The front of a simulator cabin lifts as one door, hung on an inner steel arch, and this is the left half of its outer shell. Coordinates start on the floor under the machine's middle: x to the tail, y to the right, z up. The nose line at y = 0 passes x/z −1465/1080, −1365/1410, −1105/1830, −865/2135 and −250/2325, and the side reaches about y = −850. A sill seal lies under z = 1056. The rear seal's front edge runs 152/1056, 76/2136, 258/2386. A latch with a 60 mm body and an 85 mm bezel passes through the side at x −52, z 1240; steel holds it, and the skin, which is set by up to 3 mm at assembly, must not touch the body. The door is lifted by hand, so weight counts. UL 94 V-0; 10 to 35 °C; six a year.

Weight and number point to formed plastic sheet. Flame-retardant ABS at 6 mm comes to 7.1 kg/m², against 11.8 for 1.5 mm steel, and needs only a milled plug. I start from 12 mm sheet, since this deep nose draws it to about twice its area.

The half-shell leaves the plug sideways. Its surface leans about 2° at the middle plane, which gives the draft and hardly shows once both halves are joined. Trimming on a router then gives the straight lower edge and the kinked rear edge along the seals.

The latch hole is 68 mm: 4 mm all round the body, so the 3 mm of setting never brings them together, and the 85 mm bezel still covers it. There are no other holes. The skin is bonded to flanges inside, which leaves the outside clean and avoids screw heads where cracks could start.

The part in CadQuery (millimetres):

```python
"""Door skin left."""

import math
import cadquery as cq

HALF_WIDTH = 850
WIDEST_X, WIDEST_Z, SIDE_RISE_R, SIDE_PLAN_R = 370, 1280, 4500, 16000
WALL = 6
CREASE_BLEND, CREASE_RUN_OUT, CROWN_STEPS, CREASE_STEPS = 42, 1, 16, 7  # crown and crease are laid in narrow strakes
OUTLINE = [
    (600, 704, 600, 905), (250, 704, 250, 910), (-100, 712, -100, 918), (-400, 724, -390, 928),
    (-570, 648, -562, 882), (-740, 548, -735, 765), (-950, 512, -912, 698), (-1175, 560, -1087, 722),
    (-1335, 685, -1205, 832), (-1435, 865, -1238, 963), (-1465, 1080, -1228, 1085), (-1445, 1250, -1200, 1207),
    (-1365, 1410, -1128, 1348), (-1275, 1525, -1063, 1459), (-1185, 1635, -1015, 1590), (-1105, 1830, -948, 1731),
    (-1005, 2015, -872, 1862), (-865, 2135, -755, 1962), (-600, 2232, -532, 2032), (-250, 2325, -230, 2098),
    (150, 2382, 130, 2163), (550, 2372, 490, 2188), (900, 2278, 768, 2095), (1165, 2065, 996, 1903),
    (1345, 1800, 1140, 1690), (1485, 1540, 1214, 1500), (1562, 1260, 1238, 1300), (1528, 985, 1210, 1102),
    (1400, 810, 1130, 967), (1200, 720, 1006, 912), (920, 704, 838, 904),
]
BELT_Z, BELT_W = 1050, 12  # the black joint between tub and upper body
HOOP_X, LEAN_ANGLE = 405, 4  # the door's rear seam leans forward; LEAN is its frame
LEAN = cq.Location((HOOP_X, 0, BELT_Z), (0, 1, 0), -LEAN_ANGLE)
SEAM_X = -248
SEAM_KNEE = 1105
SEAM_SWEEP = 40
SEAM_W = 8
MIDDLE_GAP = 0.1
LATCH_X = -52
LATCH_Z = 1240
LATCH_HOLE = 68


def side_y(x, z, depth=0.0):
    """Half the cabin's width on its side panel, depth under the skin."""
    ring = SIDE_PLAN_R - SIDE_RISE_R + math.sqrt((SIDE_RISE_R - depth) ** 2 - (z - WIDEST_Z) ** 2)
    return math.sqrt(ring**2 - (x - WIDEST_X) ** 2) - SIDE_PLAN_R + HALF_WIDTH


def profile(x0, z0, x1, z1):
    """Points across the skin at one station: over the crown, then round the crease until it runs out through the side."""
    def crown(share):
        k = 0.12 * share + 0.35 * share**2 + 0.53 * share**4  # the first term is draft at the middle seam
        return cq.Vector(x0 + (x1 - x0) * k, -share * side_y(x1, z1), z0 + (z1 - z0) * k)

    corner, last = crown(1), 1 - CREASE_BLEND / (crown(1) - crown(0.99)).Length / 100
    end = corner + cq.Vector(x1 - x0, 0, z1 - z0).normalized() * CREASE_BLEND
    blend = cq.Edge.makeBezier([crown(last), corner, cq.Vector(end.x, -side_y(end.x, end.z) - CREASE_RUN_OUT, end.z)])
    return [crown(last * (k - 0.5) / (CROWN_STEPS - 0.5)) for k in range(CROWN_STEPS)] + [
        blend.positionAt(k / CREASE_STEPS) for k in range(CREASE_STEPS + 1)
    ]


def loop_through(points):
    return cq.Edge.makeSpline(list(points), periodic=True, parameters=[float(i) for i in range(len(points) + 1)])


def tangents_across(points):
    """Directions of the smooth curve across the skin at each of its points."""
    lengths = [0.0]
    for p, q in zip(points, points[1:]):
        lengths.append(lengths[-1] + (q - p).Length)
    curve = cq.Edge.makeSpline(list(points), parameters=lengths)
    return [curve.tangentAt(u, mode="parameter") for u in lengths]


def band(depth):
    """Roof, nose, belly and tail from the middle to the left side, depth under the skin, as a list of strakes."""
    stations = [profile(*station) for station in OUTLINE]
    rings = list(zip(*stations))
    across = list(zip(*(tangents_across(points) for points in stations)))
    loops = []
    for ring, directions in zip(rings, across):
        loop = loop_through(ring)
        moved = [
            p + loop.tangentAt(float(i), mode="parameter").cross(d).normalized() * depth
            for i, (p, d) in enumerate(zip(ring, directions))
        ]
        loops.append(loop_through(moved))
    return [cq.Face.makeRuledSurface(a, b) for a, b in zip(loops, loops[1:])]


def body(depth):
    """The left half of the cabin as a solid, depth under the skin; it runs a little past the middle."""
    axis_y = SIDE_PLAN_R - HALF_WIDTH
    side = [(-side_y(WIDEST_X, z, depth), z) for z in range(350, 2551, 275)]
    slab = (
        cq.Workplane("YZ", origin=(WIDEST_X, 0, 0))
        .spline(side)
        .lineTo(50, side[-1][1])
        .lineTo(50, side[0][1])
        .close()
        .revolve(16, (axis_y, 0), (axis_y, 1))
        .rotate((WIDEST_X, axis_y, 0), (WIDEST_X, axis_y, 1), -8)
    )
    left = cq.Workplane("XZ", origin=(WIDEST_X, 10, 1450)).rect(6000, 4000).extrude(2000)
    pieces = slab.intersect(left).val().split(*band(depth)).Solids()
    return cq.Workplane(obj=min(pieces, key=lambda s: s.Volume()))


def seam_line(shift):
    """The door's seam in the side view, moved back by shift: foot on the belt joint, knee, top."""
    a, lean = math.radians(SEAM_SWEEP), math.radians(LEAN_ANGLE)
    x, z = SEAM_X + shift, SEAM_KNEE - shift * math.tan(a / 2)
    foot = (BELT_W / 2 - x * math.sin(lean)) / math.cos(lean)
    points = [(x, 0, foot), (x, 0, z), (x + 450 * math.sin(a), 0, z + 450 * math.cos(a))]
    places = [(LEAN * cq.Location(p)).toTuple()[0] for p in points]
    return [(p[0], p[2]) for p in places]


# all that lies above the belt joint and ahead of the seam
line = seam_line(-SEAM_W / 2)
zone = (
    cq.Workplane("XZ", origin=(0, -MIDDLE_GAP, 0))
    .polyline(line + [(-1800, line[-1][1]), (-1800, line[0][1])])
    .close()
    .extrude(HALF_WIDTH + 50)
)
skin = zone.intersect(body(0).cut(body(WALL)))

latch = cq.Workplane("XZ").center(LATCH_X, LATCH_Z).circle(LATCH_HOLE / 2).extrude(HALF_WIDTH)
result = skin.cut(latch, clean=False)
```
